Where a thin steel cover strip runs into the carriage of a linear axis, the opening must be closed against chips, and a felt wiper needs a backing.

Heights are above the axis's centre line.
- Load plate: its end face is 46 mm wide and reaches up to 38.4 mm, where a 0.6 mm chamfer leads to the top at 39. M2.5 threads, 6.5 mm deep, at ±18 mm, height 34.
- Strip: top at 23.15 mm, 32 mm wide. The cover moves along it at 0.5 m/s and must not touch it.
- Wiper: felt, 32 × 9.35 × 4 mm, glued to the inner face. It sits in the opening, which is 32.8 mm wide with its top at 31.5, and is squeezed by 1 mm onto the strip.
- In front: no more than 6 mm, screw heads included, or the cover hits a clamp when the carriage runs into its stop.

The cover is in plain view. 600 a year.

The cover carries almost no load. It has to be flat, look clean and stay short, because every millimetre of thickness comes off the stopping distance. I mill it from 6061-T6 flat bar and anodise it black.

It is 4 mm thick, inside the 6 mm allowed. The screws are M2.5 × 8 with button heads, 4.7 mm wide and 1.4 high. The heads lie in counterbores 5.3 mm wide and 1.6 deep, so nothing stands out in front, and 2.4 mm of metal stays under each head.

The lower edge is at 23.8 mm, 0.65 mm above the strip. That keeps larger chips out and leaves the fine dust to the felt. The upper edge is at 38.5 mm and the width 45.5 mm. The cover therefore sits slightly inside the load plate's outline, and a small error in position doesn't show or catch on a fixture. Its upper edge reaches 0.1 mm over the plate's chamfer, still 0.5 mm below the top. The front edges have a 0.2 mm chamfer.

The model, in OpenSCAD:

```openscad
// End cover. y is the height above the axis's centre line; z = 0 is the inner face.

$fn = 96;
eps = 0.01;

THREAD_CLEARANCE_D = 2.9;  // M2.5
COVER_W = 45.5;
COVER_T = 4;
COVER_CORNER = 0.5;
COVER_EDGE = 0.2;
SKIRT_Z = 23.8;
COVER_TOP = 38.5;
COVER_SCREW_X = 18;
COVER_SCREW_Z = 34;
COVER_BORE_D = 5.3;
COVER_BORE_H = 1.6;

// A rounded corner post, chamfered at its top.
module corner_post() {
    cylinder(r = COVER_CORNER, h = COVER_T - COVER_EDGE);
    translate([0, 0, COVER_T - COVER_EDGE])
        cylinder(r1 = COVER_CORNER, r2 = COVER_CORNER - COVER_EDGE, h = COVER_EDGE);
}

module plate() {
    hull()
        for (x = [-1, 1] * (COVER_W / 2 - COVER_CORNER),
             y = [SKIRT_Z + COVER_CORNER, COVER_TOP - COVER_CORNER])
            translate([x, y, 0])
                corner_post();
}

module counterbore_hole() {
    translate([0, 0, -eps])
        cylinder(d = THREAD_CLEARANCE_D, h = COVER_T + 2 * eps);
    translate([0, 0, COVER_T - COVER_BORE_H])
        cylinder(d = COVER_BORE_D, h = COVER_BORE_H + eps);
}

difference() {
    plate();
    for (a = [-1, 1])
        translate([a * COVER_SCREW_X, COVER_SCREW_Z, 0])
            counterbore_hole();
}
```
